- Two upright plates carry the bearings of a tilting tray's shaft. This part ties them into one frame, because the base between them is cut away.
- Datum: the shaft's axis at the rear plate's inner face.
- The plates are 10 mm thick, with inner faces 26 mm apart. Both have a 5.5 mm hole, countersunk at 90° from outside for M5, 33 mm inboard of the shaft and 7 below it.
- Moving levers pass by: stay within 10 mm of the holes' axis.
- A parcel behind the plates bends the frame with up to 8.7 N m at every stroke.
- The bearings' alignment depends on the 26 mm.
- Needed: 3,000 a year.

What counts is the distance between two parallel faces. A turned bar gives both faces square to its axis, and the length is held to 26 ±0.05 so that clamping does not pull the bearings out of line.

The outside is 14 mm, which leaves 3 mm to the moving levers' limit. Round the plate's 5.5 mm hole it leaves a ring of π/4 x (14² - 5.5²) = 130 mm² to bear on each plate. That wide seat lets the joint resist bending, where a thin rod would only keep the distance.

A 4.2 mm hole runs right through and is tapped M5 for 12 mm from each end. An M5 x 20 through the 10 mm plate engages 10 mm, twice its diameter, which suits aluminium. 6061 is strong enough and turns quickly.

The model, in CadQuery:

```python
"""Upright spacer. The origin is on its own axis at the rear plate's inner face, 33 mm inboard of the shaft's axis and 7 below it; Z points to the front plate."""

import cadquery as cq

PITCH = {3: 0.5, 4: 0.7, 5: 0.8}
PLATE_T = 10
UPRIGHT_X = (59, 95)
UPRIGHT_SPACER_D = 14
UPRIGHT_SPACER_TAP = 12
UPRIGHT_SPACER = (5, UPRIGHT_SPACER_D, UPRIGHT_X[1] - UPRIGHT_X[0] - PLATE_T)  # thread, outside, length


def sleeve(bore, d, length):
    return cq.Workplane("XY").circle(d / 2).circle(bore / 2).extrude(length)


tap, d, length = UPRIGHT_SPACER
spacer = (
    sleeve(tap - PITCH[tap], d, length)
    .faces(">Z").workplane().hole(tap, UPRIGHT_SPACER_TAP)
    .faces("<Z").workplane().hole(tap, UPRIGHT_SPACER_TAP)
)

result = spacer
```
